Four hardened sockets that close the cavities of an injection mould must be held on the front of a slide, 299.5 mm wide and 60 high, and drawn out with it at every shot. With x from the slide's middle and z from its sole, they sit at x ±31 and ±109, z 30; each has a 38 x 5 mm head at the back, then a 33.98 mm shank that ends 20 mm from the back, where its taper enters the cavity block. Melt pushes each socket towards the slide with 31 kN. The part meets the cavity block when shut, passes over a fixed key, 20 mm wide and 5 high, at x 0, and must let air from the cavities escape. Ten are needed a year.

The melt drives the sockets' heads straight into the slide, so this plate only has to locate them and pull them back. I mill it from prehardened 42CrMo4, 299.5 x 60 mm, and 20 thick so that the tapers begin at its face.

Four 34 mm bores guide the shanks. The head seats are cut from the back, 5.05 mm deep, which leaves the sockets 0.05 mm to settle into their tapers. Six M8 screws, sunk 10 mm below the face that meets the block, hold the plate to the slide.

Two 6 mm dowels place it. One has a round seat; the other sits in a slot 6.02 mm high and 7 long, so it keeps the plate level without fighting the distance between the dowels. Smaller holes behind them take a drift.

A notch 21 mm wide clears the key. Grooves 0.5 mm deep run down the front from each socket and lead the air out below.

The model, in CadQuery:

```python
"""Rear retainer."""

import cadquery as cq


def pair(x, y):
    return [(-x, y), (x, y)]


PLAY = 0.05
FIT = 0.02
CLEAR = {5: 5.5, 6: 6.6, 8: 9, 10: 11, 12: 13.5}
CBORE = {6: 11, 8: 14, 10: 17.5, 12: 20}
CAVITIES = [-109, -31, 31, 109]
REAR_WIDTH = 300
RETAINER_T = 20
SIDE_PLAY = 0.25  # room to grow at each side; the fixed key guides the slide
SLIDE_L = 102
SLIDE_H = 60
AXIS_H = 30
SCREW_INSET, SCREW_ROWS, RETAINER_SINK = 13, [14, 50], 10
SLIDE_DOWELS = pair(89, 14)
SLIDE_DOWEL_D = 6
SLIDE_DOWEL_DEPTH = 11
SLIDE_DRIFT_D = 5
DOWEL_SLOT_W, DOWEL_SLOT_L = SLIDE_DOWEL_D + FIT, SLIDE_DOWEL_D + 1  # one dowel places the retainer; the other, in a slot, keeps it level
SOCKET_D = 34
VENT_W, VENT_DEPTH = 6, 0.5  # air leaves each cavity by the 0.01 round its socket's taper, too fine for the melt, and down these grooves
HEAD_T = 5
SOCKET_HEAD_D = 38
KEY_W = 20
KEY_PROUD = 5
KEYWAY_H = KEY_PROUD + 0.5
BASE = (True, True, False)

CORE_PLACES = [(x, AXIS_H) for x in CAVITIES]
RETAINER_SCREWS = [(x * (REAR_WIDTH / 2 - SCREW_INSET), z) for z in SCREW_ROWS for x in (-1, 0, 1)]

half_width = REAR_WIDTH / 2 - SIDE_PLAY


def holes(places, d, depth):
    """Round cutters at places (x, z), sunk from the rear face."""
    return (
        cq.Workplane("XZ", origin=(0, RETAINER_T, 0))
        .pushPoints(places)
        .circle(d / 2)
        .extrude(depth)
    )


retainer = (
    cq.Workplane("XY", origin=(0, RETAINER_T / 2, 0))
    .box(2 * half_width, RETAINER_T, SLIDE_H, centered=BASE)
    .cut(holes(CORE_PLACES, SOCKET_D, RETAINER_T))
    .cut(holes(CORE_PLACES, SOCKET_HEAD_D + 1, HEAD_T + PLAY))
)

# counterbored screws from the front face
retainer = (
    retainer.copyWorkplane(cq.Workplane("XZ"))
    .pushPoints(RETAINER_SCREWS)
    .cboreHole(CLEAR[8], CBORE[8], RETAINER_SINK)
)

# Blind seats, each with a smaller hole through its floor for a drift.
dowel_slot = (
    cq.Workplane("XZ", origin=(0, RETAINER_T, 0))
    .pushPoints(SLIDE_DOWELS[1:])
    .slot2D(DOWEL_SLOT_L, DOWEL_SLOT_W)
    .extrude(SLIDE_DOWEL_DEPTH)
)
retainer = (
    retainer.cut(holes(SLIDE_DOWELS[:1], SLIDE_DOWEL_D, SLIDE_DOWEL_DEPTH))
    .cut(dowel_slot)
    .cut(holes(SLIDE_DOWELS, SLIDE_DRIFT_D, RETAINER_T))
)

keyway = cq.Workplane("XY").box(KEY_W + 1, SLIDE_L, KEYWAY_H, centered=BASE)  # clears the key
vents = (
    cq.Workplane("XY")
    .pushPoints([(x, 0) for x in CAVITIES])
    .rect(VENT_W, 2 * VENT_DEPTH)
    .extrude(AXIS_H)
)
retainer = retainer.cut(keyway).cut(vents)

result = retainer
```
